Design a small bracket that hangs a sprung suction cup beside a 20 mm square bar. The bar has a T-slot underneath for an M5 nut. One screw only, please: fitters shift these brackets at every change of blank.

Datum: the bar's centreline and its underside. The cup's axis is vertical, 30 to one side. Its stem has an M12 x 1 barrel from 3 to 36 above the datum, with a lock nut on top. When the spring is fully pressed, the cup's neck, up to 22 wide, rises level with the datum. A sheet sensor with the same thread uses the same bracket.

In a misfeed the cup pushes up with 245 N. The bracket must not turn on the bar. 300 a year.

With a single screw, something else has to stop the bracket turning. I mill a step into it: a 10 thick floor goes under the bar, and a block beside it rises 15 against the bar's flank. With the screw central, the step leaves 0.1 to the bar, enough to slide. The screw's play in its hole can add 0.25, and 0.35 over half the width, 15, is a turn of 1.3 degrees. So the fitter must press the block against the bar's flank while tightening the screw.

The body is 6061, 30 x 55 x 25, painted. The M12 x 1 thread runs through the tall part, 30 from the bar's centre. From below, a recess 23 wide and 10 deep lets the cup's neck rise to the datum, so the spring keeps its full stroke. That leaves 15 of thread and walls of at least 3.5 round the recess.

A misfeed bends the floor where it meets the step: 245 N x 20 mm = 4.9 N m on a section 30 x 10, or 10 MPa. The M5 screw passes through a 5.5 hole in the floor.

CAD program (CadQuery, mm):

```python
"""Cup holder. Its step lies against the bar and keeps it square.

z = 0 is the underside of the floor, 10 below the brief's datum; y runs from the bar's centreline toward the cup.
"""

import cadquery as cq

CLEARANCE = {4: 4.5, 5: 5.5, 6: 6.6, 8: 9, 10: 11, 12: 13.5, 16: 17.5}
SENSOR_D = 12
PROFILE = 20
HOLDER_W, HOLDER_L, HOLDER_H, HOLDER_FLOOR, HOLDER_STEP, HOLDER_REACH = 30, 55, 25, 10, 20.2, 30
HOLDER_RECESS = (23, 10)

step = cq.Workplane("XY", origin=(0, 0, HOLDER_FLOOR)).box(
    HOLDER_W, HOLDER_STEP, HOLDER_H - HOLDER_FLOOR, centered=(True, True, False)
)

holder = (
    cq.Workplane("XY", origin=(0, (HOLDER_L - PROFILE) / 2, 0))
    .box(HOLDER_W, HOLDER_L, HOLDER_H, centered=(True, True, False))
    .edges("|Z")
    .fillet(3)
    .cut(step)
    .faces("<Z")
    .workplane(origin=(0, 0, 0))
    .hole(CLEARANCE[5])
    .faces("<Z")
    .workplane(origin=(0, HOLDER_REACH, 0))
    .cboreHole(SENSOR_D, *HOLDER_RECESS)
)

result = holder
```
